At 48,000 rpm a pump's upper bearing must not sit rigidly. It goes in a sleeve that floats on rubber, and that sleeve is the part to design.

Measure from its lower end. Around it is a bore of 41 mm, 13.4 mm deep, with a ring-shaped stop at each end. The sleeve needs 0.1 mm of travel to each side and 0.15 mm to each end before metal meets. Four rubber rings of 2 mm cord carry it: two round it, 37.5 mm inside, and one at each end, 35 mm inside. Squeeze them by a fifth.

The bearing is 32 mm across and 9 mm wide, with its top level with the sleeve's. It must slide, because a wave spring under it, 31.6 mm across and 1.6 mm high when pressed, pushes it up with 70 N. A magnet 24 mm across passes through at assembly. Vacuum, up to 80 °C; 1,500 a year.

The bearing's outer ring has to slide for years without picking up, and its fit must not open much when warm. Stainless 304 wears better than aluminium and grows less away from the bearing. The sleeve is turned.

Its outside is 40.8 mm and its height 13.1 mm, which gives the float asked for. The seat is 32.01 mm, a close slide. Under it a lip 2.5 mm thick carries the spring, with a 27 mm opening that passes the magnet.

Two grooves, 2.7 mm wide, lie at heights 4.2 and 8.9 mm. Their floor is 37.8 mm across, so the 2 mm cord is pressed to 1.6 mm, a fifth, and 2.9 mm of wall remains over the bearing seat. The end rings lie in steps 1.45 mm deep; with the 0.15 mm of end gap that again makes 1.6 mm.

The part in FreeCAD (millimetres):

```python
"""Upper support."""

import FreeCAD as App
import Part
from FreeCAD import Vector

LEAD = 0.5  # lead-in chamfers
GLAND_W = 2.7
MOUNT_R = 20.5
LOWER_BEARING, UPPER_BEARING = (12, 28, 8), (15, 32, 9)  # bore, outside, width: the 6001 locates the rotor, the 6002 slides
WAVE_H = 1.6
SUPPORT_LIP, SUPPORT_MOUTH, FLOAT, END_FLOAT = 2.5, 1, 0.1, 0.15  # each support floats on rubber, sideways and endways
DAMPER_DEPTH = 1.6
END_RING_R = 17.5


def turned(points):
    """The half section through (r, z) points, turned about the z axis."""
    corners = [Vector(r, 0, z) for r, z in points]
    half = Part.Face(Part.makePolygon(corners + corners[:1]))
    return half.revolve(Vector(0, 0, 0), Vector(0, 0, 1), 360)


def grooved(r, root, spans):
    return [p for z0, z1 in spans for p in ((r, z0), (root, z0), (root, z1), (r, z1))]


SUPPORTS = {"lower": (LOWER_BEARING[1] / 2 + 0.005, SUPPORT_LIP + LOWER_BEARING[2] + SUPPORT_MOUTH),  # radius of the sliding seat, height
            "upper": (UPPER_BEARING[1] / 2 + 0.005, SUPPORT_LIP + WAVE_H + UPPER_BEARING[2])}
DAMPER_Z = {"lower": (6.5,), "upper": (4.2, 8.9)}  # the spindle's critical speeds lie near 100, 270 and 600 Hz, the next over 2000
SUPPORT_R, END_REBATE = MOUNT_R - FLOAT, DAMPER_DEPTH - END_FLOAT


def gland(*heights):
    return [(z - GLAND_W / 2, z + GLAND_W / 2) for z in heights]


def support_bore(kind):
    seat, height = SUPPORTS[kind]
    return [(seat + LEAD, height), (seat, height - LEAD), (seat, SUPPORT_LIP), (seat - 2.5, SUPPORT_LIP), (seat - 2.5, 0)]


def support_rebates(kind):
    """Seats of the end rings: one at each end of the upper support, only one on the lower."""
    height = SUPPORTS[kind][1]
    return [(-1, END_REBATE)] + [(height - END_REBATE, height + 1)] * (kind == "upper")


kind = "upper"

support = turned([(SUPPORT_R, 0), *grooved(SUPPORT_R, MOUNT_R - DAMPER_DEPTH, gland(*DAMPER_Z[kind])), (SUPPORT_R, SUPPORTS[kind][1]), *support_bore(kind)])
for span in support_rebates(kind):
    support = support.cut(turned(grooved(MOUNT_R, END_RING_R, [span])))

result = support
Part.show(result)
```
